The brush end of a planer's 230 V motor needs a cover that lets cooling air in. A fan at the motor's other end does the pulling. The cover comes off to change brushes.

It closes a nylon housing at a flat joint. Positions are (x back, height above sole). The housing's edge has corners at (310, 21), (349, 26), (362, 72), (335, 119) and (275, 118), with radii of 150, 10, 55, 25 and 80 mm. In front, the frame and another cover above it end at x 260, from height 23 up to 115. Holes for 4.8 mm tapping screws are at (279, 44) and (340, 90), level with the joint. The motor's bearing pocket, 36 mm across, stands 13.3 mm out of the joint at (308, 67).

No 12 mm finger may reach live parts, and the tool is double insulated. Stay within 40 mm of the joint, so that the hose port beside you stands out furthest. 12,000 a year.

As a barrier in front of live brushes, the cover is moulded in flame-retardant glass-filled nylon, with 2.5 mm walls and 2 degrees of draft. Its outline follows the housing's edge and starts 0.6 mm behind the neighbouring cover.

Air sets the depth. At 28 mm, the inside of the roof stands 12.2 mm off the bearing pocket, so air entering in front of the pocket can spread round it. Two rows of six slots, 26 x 4.5 mm, give roughly 1,200 mm² of opening and keep the finger out.

Two hollow bosses reach down to the housing's screw holes. The heads sit in recesses 10.5 mm across, 14 mm above the joint. Screws 25 mm long then bite 11 mm into the housing, and long ones through the full depth aren't needed. The gate is at the front edge, beside the other cover.

CAD program (CadQuery, mm):

```python
"""Rear cover. x runs back and y up from the sole; the joint is at z = 0, and the cover rises from it toward -z."""

import math
import cadquery as cq

SHELL = 2.5
DECK_AT = (52, 68.5)
DECK_SLOPE = 12.5
PLATE_END = 260
MOTOR = (308, 67)
BACK = [(310, 21, 150), (349, 26, 10), (362, 72, 55), (335, 119, 25), (275, 118, 80)]
REAR_COVER_H = 28
REAR_SCREWS = [(279, 44), (340, 90)]
FAR_SEAT = 14


def tan(degrees):
    return math.tan(math.radians(degrees))


def deck_z(x):
    return DECK_AT[1] + (x - DECK_AT[0]) * tan(DECK_SLOPE)


def moved(corners, inset):
    """Each corner as (start, end, radius) of its arc once the sides are moved in by inset."""
    points = [cq.Vector(x, y, 0) for x, y, _ in corners]
    ways = [(b - a).normalized() for a, b in zip(points, points[1:] + points[:1])]
    turns = []
    for k, (_, _, r) in enumerate(corners):
        a, b = ways[k - 1], ways[k]
        p = points[k] + (b - a) * (inset / a.cross(b).z)
        r = r - inset if r else 0
        t = r * math.tan(a.getAngle(b) / 2)
        turns.append((p - a * t, p + b * t, r))
    return turns


def outline(corners, inset=0, z=0):
    """The closed outline at height z, drawn from its last corner."""
    turns = moved(corners, inset)
    last = turns[-1][1]
    sketch = cq.Workplane("XY", origin=(0, 0, z)).moveTo(last.x, last.y)
    for start, end, r in turns[:-1]:
        sketch = sketch.lineTo(start.x, start.y)
        if r:
            sketch = sketch.tangentArcPoint((end.x, end.y), relative=False)
    return sketch.close().val()


def block(corners, z0, z1, draft=1.5, inset=0):
    """The outline at z0, narrowing toward z1."""
    wires = [outline(corners, inset, z0), outline(corners, inset + abs(z1 - z0) * tan(draft), z1)]
    return cq.Workplane(obj=cq.Solid.makeLoft(wires, True))


def peg(at, d, z0, z1, draft=1.5):
    """A round boss or hole, d across at z0, narrowing toward z1."""
    h = abs(z1 - z0)
    return cq.Solid.makeCone(
        d / 2, d / 2 - h * tan(draft), h, cq.Vector(*at, z0), cq.Vector(0, 0, z1 - z0)
    )


REAR_COVER = [(PLATE_END + 0.6, 23, 8), *BACK, (PLATE_END + 0.6, deck_z(PLATE_END), 0)]

cover = block(REAR_COVER, 0, -REAR_COVER_H, 2).faces("<Z").edges().fillet(3.5)
for p in REAR_SCREWS:
    cover = cover.cut(peg(p, 10.5, -FAR_SEAT, -REAR_COVER_H - 1, -1.5))

# air inlets
inlets = (
    cq.Workplane("XY", origin=(*MOTOR, -REAR_COVER_H))
    .rarray(8, 30, 6, 2)
    .slot2D(26, 4.5, 90)
    .extrude(SHELL + 0.5, taper=3)
)
cover = cover.cut(inlets)

room = block(REAR_COVER, 0, SHELL - REAR_COVER_H, 2, SHELL).faces("<Z").edges().fillet(1)
for p in REAR_SCREWS:
    for d, z in ((9.6, 0), (14.5, SHELL - FAR_SEAT)):
        room = room.cut(peg(p, d, z, -REAR_COVER_H, -1.5))
for p in REAR_SCREWS:
    room = room.union(cq.Workplane(obj=peg(p, 5.5, 0, -FAR_SEAT, 0.6)))

result = cover.cut(room)
```
